A belt's two ends are clamped inside a carriage. This part closes the opening above and tensions the belt. Heights are from the carriage's two ledges; lengths from its middle.
- The bay is 52.4 mm wide and the carriage 124 mm long, with 2.5 mm caps beside the bay at each end. The top face, at +9 mm, must stay clear.
- Ledges have M5 threads on 35 x 100 mm. Between them runs a channel 27.4 mm wide and 3.5 mm deep.
- Clamps fill 42 mm across, up to +4.6 mm, and 35 mm each way lengthwise. They must move 4.5 mm inward.
- An M4 screw at the middle, +2 mm, pushes each clamp inward. Two M3 screws at ±9.5 mm, +1 mm, lock it.
- Clamp runners, 21.3 to 24 mm out, end at -0.2 mm and must be held down.
- Each clamp pulls outward with up to 600 N.
- Rubber stops strike the ends, from -7 to +3 mm.
- 1,500 a year.

A 52 mm wide bar of 6063-T6 is extruded with its top grooves, sawn to 129 mm and milled from below. That length brings its ends level with the caps, so it meets the rubber stops.

A hollow 45 x 84 mm clears the clamps and leaves a 2 mm roof, 1.6 mm under the grooves. It also leaves side walls from 22.5 mm outward, which cover the outer part of the clamp runners and keep them from tipping up.

Beyond the hollow the ends are solid, with a tongue that dips into the channel, 0.4 mm clear at each side. After the 10 mm recess for the screw's head, 12.5 mm of M4 thread remains to take the 600 N. The lock screws pass through 3.8 mm holes and pull on the clamp. A thin lip hangs over each end of the carriage, 0.4 mm clear, and reaches down to -7 mm to meet the whole of the rubber stops. The four upright corners between tongue and lips have a radius of 1 mm, as no cutter can mill them sharp from below. That clears the carriage's square corners by 0.15 mm; a radius of 1.4 mm would foul them.

The top stands at +7.5 mm, 1.5 mm under the carriage's face. The M5 heads are sunk to stay below it.

The part in build123d (millimetres):

```python
"""Centre plate. Covers the belt clamps; its end walls carry the tension and lock screws.

The carriage's ledges lie at Z = 59; Y runs lengthwise from the carriage's middle.
"""

from build123d import *

CLEAR = {3: 3.4, 4: 4.5, 5: 5.5, 6: 6.6}
COUNTERBORE = {3: 6, 4: 7.6, 5: 10}
LINE_W = 0.8
CAR_L = 124
LEDGE_Z = 59
WEB_W = 27.4
WEB_Z = 55.5
CAP_T = 2.5
LID_L, LID_W, LID_TOP, LID_UNDER = CAR_L + 2 * CAP_T, 52, 66.5, 52
LID_SCREWS, LID_SEAT = (35, 100), 61.2
LID_SPAN, LID_TONGUE, LID_TONGUE_Z = CAR_L + 0.8, WEB_W - 0.8, WEB_Z + 0.3
LID_TONGUE_R = 1  # left by the cutter between tongue and lips; 1.4 would foul the carriage's corners
LID_LINES = (14.2, 16.5, 18.8, 21.1)
LID_ROOM, LID_CEILING = (45, 84), 64.5
JACK_Z = 61
JACK_RECESS = 10
LOCK_X = 9.5
LOCK_Z = 60
LOCK_RECESS = 3.5
LOCK_HOLE = 3.8
WINDOW_R = 7
SIDES = (-1, 1)
DOWN = (Align.CENTER, Align.CENTER, Align.MAX)


def corners(across, along):
    return [(i * across / 2, j * along / 2) for i in SIDES for j in SIDES]


def blind_hole(diameter, depth):
    Cylinder(diameter / 2, depth, align=DOWN, mode=Mode.SUBTRACT)


def facing(origin, normal):
    return Plane(origin, z_dir=normal).location


def centre_plate_section():
    with BuildSketch(Plane.XZ) as section:
        with Locations((0, LID_UNDER)):
            Rectangle(LID_W, LID_TOP - LID_UNDER, align=(Align.CENTER, Align.MIN))
        with Locations(*[(s * x, LID_TOP) for s in SIDES for x in LID_LINES]):
            Rectangle(LINE_W, LINE_W, mode=Mode.SUBTRACT)
    return section.sketch


with BuildPart() as plate:
    extrude(centre_plate_section(), LID_L / 2, both=True)
    # It sits on the carriage's ledges, with a lip over each end
    with Locations((0, 0, LID_TONGUE_Z)):
        Box(LID_W, LID_SPAN, LID_TOP, align=DOWN, mode=Mode.SUBTRACT)
    with BuildSketch(Plane.XY.offset(LEDGE_Z)):
        with GridLocations(LID_W, 0, 2, 1):
            RectangleRounded(LID_W - LID_TONGUE, LID_SPAN, LID_TONGUE_R)
    extrude(amount=LID_UNDER - LEDGE_Z, mode=Mode.SUBTRACT)
    with BuildSketch(Plane.XY.offset(LID_CEILING)):
        RectangleRounded(*LID_ROOM, WINDOW_R)
    extrude(amount=LID_UNDER - LID_CEILING, mode=Mode.SUBTRACT)
    with Locations(*[(x, y, LID_TOP) for x, y in corners(*LID_SCREWS)]):
        CounterBoreHole(CLEAR[5] / 2, COUNTERBORE[5] / 2, LID_TOP - LID_SEAT)
    for end in SIDES:
        with Locations(facing((0, end * LID_L / 2, JACK_Z), (0, end, 0))):
            blind_hole(COUNTERBORE[4], JACK_RECESS)
            blind_hole(4, LID_L / 4)
        with Locations(*[facing((s * LOCK_X, end * LID_L / 2, LOCK_Z), (0, end, 0)) for s in SIDES]):
            blind_hole(COUNTERBORE[3], LOCK_RECESS)
            blind_hole(LOCK_HOLE, LID_L / 4)

result = plate.part
```
